- Datum: a shoulder in an aluminium housing, with the axis pointing toward a small gearmotor. In mm.
- The part stops a worm from being pushed toward its gearmotor and guides the worm's 5 mm journal, which ends at 3.9.
- On the worm's side, a hardened washer 5 × 7 bears on the part at 0. The worm's bore there is 7.4.
- On the other side, the gearmotor's nose begins at 4.1. It must not be touched or loaded.
- Everything goes in from the gearmotor's side, through a 10 mm bore.
- Thrust: up to 610 N, mostly held at standstill; up to 235 rpm when moving. Knocks on the mechanism must do no lasting damage.
- The part must come out again for service.
- Greased; 600 a year.

High thrust at low speed, with knocks, favours a plain bearing over small balls that can dent their races. Phosphor bronze against a hardened washer carries 610 N on about 17 mm², which is 36 MPa.

The thrust pushes the bush toward the gearmotor, away from the shoulder, so a press fit would be working loose all the time. The bush is screwed in instead. Its M9 × 0.5 thread passes through the 10 mm bore and is 2.1 mm long, and the bush is driven home against the shoulder.

Threads centre poorly, so a plain pilot of 8.48 mm, 1 mm long, leads the bush into its seat and keeps the journal in line. A relief of 8.3 mm separates pilot and thread.

At 4.0 mm overall it stays 0.1 mm short of the gearmotor's nose. The bore is 5.03 mm and guides the journal over almost its whole length. A slot 1.2 mm wide across the outer end takes a driver, for fitting and for removal.

The part in CadQuery (millimetres):

```python
"""Thrust bush. The worm's hardened washer bears on its face at z = 0."""

import cadquery as cq

PRESS, RUN = 0.02, 0.03                 # play of the pilot in its 8.5 seat, and of the journal in the bore
MOUTH = 0.15
WORM_JOURNAL = 5
THRUST_PILOT, THRUST_RELIEF, THRUST_THREAD, THRUST_SLOT = (8.5, 1), (8.3, 0.9), (9, 2.1), (1.2, 0.7)     # diameter and length; M9 x 0.5; width and depth
THRUST_L = THRUST_PILOT[1] + THRUST_RELIEF[1] + THRUST_THREAD[1]

sleeve = (
    cq.Workplane("XY")
    .circle((THRUST_PILOT[0] - PRESS) / 2).extrude(THRUST_PILOT[1])
    .faces("<Z").chamfer(MOUTH)
    .faces(">Z").workplane().circle(THRUST_RELIEF[0] / 2).extrude(THRUST_RELIEF[1])
    .faces(">Z").workplane().circle(THRUST_THREAD[0] / 2).extrude(THRUST_THREAD[1])
    .faces(">Z").workplane().hole(WORM_JOURNAL + RUN)
    .faces(">Z").workplane(origin=(0, 0, THRUST_L)).rect(10, THRUST_SLOT[0]).cutBlind(-THRUST_SLOT[1])      # for a slotted-nut driver
)

result = sleeve
```
